- A trim piece that covers the knee drive where it stands out of a robot's right thigh. Datum: the drive's axis at the thigh's mid-plane; distances run outward.
- Drive: 88 mm across, ends at 58 mm. Its two plugs leave backward between 49 and 58 mm, over a width of 32 mm.
- Thigh frame: flat face at 11 mm, with an M3 thread 60 mm below the axis.
- Thigh covers: a round opening of 108.6 mm, with a tongue 32.6 mm wide that reaches 69.3 mm below the axis. Their skin lies about 50 mm out and ends 44 mm above the axis, so the opening is open at the top.
- A separate round cap, 72 mm across, is bonded on at 67 mm and closes the end.
- Knocks and light handling, indoors, painted.
- 40 a year, removable without loosening the drive.

This is a hollow, stepped shell needed 40 times a year, so it is printed in PETG and painted.

It locates on the drive itself: an 88.5 mm bore, 13 mm long, slips over the 88 mm body. One screw is then enough to hold it. A tab fills the tongue in the covers, and from it a 9.6 mm post reaches in to the frame face at 11 mm. The screw head sits deep in the post, 2.5 mm from the frame, so a short M3 screw does and no long plastic column is squeezed.

The rim is 108 mm across, for a 0.3 mm seam to the covers. Outside them it tapers to 75 mm at 67 mm out. There a flat ring, open to 56 mm inside, gives the cap its bonding face.

A window 14 × 32 mm at the back lets the plugs through. The top of the ring is cut flat 48 mm above the axis. Thin edges left by the cuts are rounded 0.4 mm so that they print cleanly.

The model, in CadQuery:

```python
"""Right thigh ring.

The drive's axis runs along x at z = -74, and x = 0 is the thigh's mid-plane; y points to the back, z up.
The left ring is drawn, with outward as +x, and then mirrored: on the result outward is -x.
"""

import cadquery as cq

CLEARANCE = {3: 3.4}  # ISO 273
FAR = 400
LARGE_D = 88
KNEE_DRIVE_Z = -74
THIGH_HALF = 11
THIGH_RING_SCREW = -134
WALL = 2
FEATHER_ROUND = 0.4  # a wall that runs out sharper than 45 degrees ends in a round that a bead can form
POST_D = 8.6
WELL_D = 6.2
WELL_FLOOR = 2.5
THIGH_RING, THIGH_CAP, THIGH_CAP_X = 108, 72, 67

bore = LARGE_D + 0.5

# half section of (diameter, x), revolved about the drive's axis
section = [
    (THIGH_RING - 4, 29), (THIGH_RING, 29), (THIGH_RING, 47), (96, 60),
    (THIGH_CAP + 3, THIGH_CAP_X), (56, THIGH_CAP_X), (56, THIGH_CAP_X - WALL), (THIGH_CAP, THIGH_CAP_X - WALL),
    (bore, 59), (bore, 46), (THIGH_RING - 4, 38),
]
ring = (
    cq.Workplane("XZ", origin=(0, 0, KNEE_DRIVE_Z))
    .polyline([(x, d / 2) for d, x in section])
    .close()
    .revolve(360, (0, 0, 0), (1, 0, 0))
)

# screw lug and post
lug_bottom, lug_top = THIGH_RING_SCREW - 9, KNEE_DRIVE_Z - 50
lug = (
    cq.Workplane("YZ", origin=(44, 0, (lug_bottom + lug_top) / 2))
    .rect(32, lug_top - lug_bottom)
    .extrude(6)
    .edges("|X")
    .fillet(3)
)
post = (
    cq.Workplane("YZ", origin=(THIGH_HALF, 0, THIGH_RING_SCREW))
    .circle((POST_D + 1) / 2)
    .extrude(45 - THIGH_HALF)
)
ring = ring.union(lug).union(post)

well = (
    cq.Workplane("YZ", origin=(THIGH_HALF + WELL_FLOOR, 0, THIGH_RING_SCREW))
    .circle(WELL_D / 2)
    .extrude(FAR)
)
screw_hole = (
    cq.Workplane("YZ", origin=(0, 0, THIGH_RING_SCREW))
    .circle(CLEARANCE[3] / 2)
    .extrude(FAR)
)
ring = ring.cut(well).cut(screw_hole)

# open top
ring = ring.cut(cq.Workplane("XY", origin=(0, 0, -26)).rect(2 * FAR, 2 * FAR).extrude(26))

# the knee drive's plugs
plugs = (
    cq.Workplane("XY")
    .box(14, FAR, 32, centered=(True, False, True))
    .edges("|Y")
    .fillet(3)
    .translate((54, 30, KNEE_DRIVE_Z))
)
ring = ring.cut(plugs)

# round the long edges where a cut leaves the wall at a flat angle:
# the inner edges of the open top, and the outer edge of the plugs' opening
top_edges = cq.selectors.BoxSelector((28, -21, -26.1), (45, 21, -25.9))
plug_edge = cq.selectors.BoxSelector((60, 44, KNEE_DRIVE_Z - 1), (62, 47, KNEE_DRIVE_Z + 1))
ring = ring.edges(top_edges + plug_edge).fillet(FEATHER_ROUND)

result = ring.mirror("YZ")
```
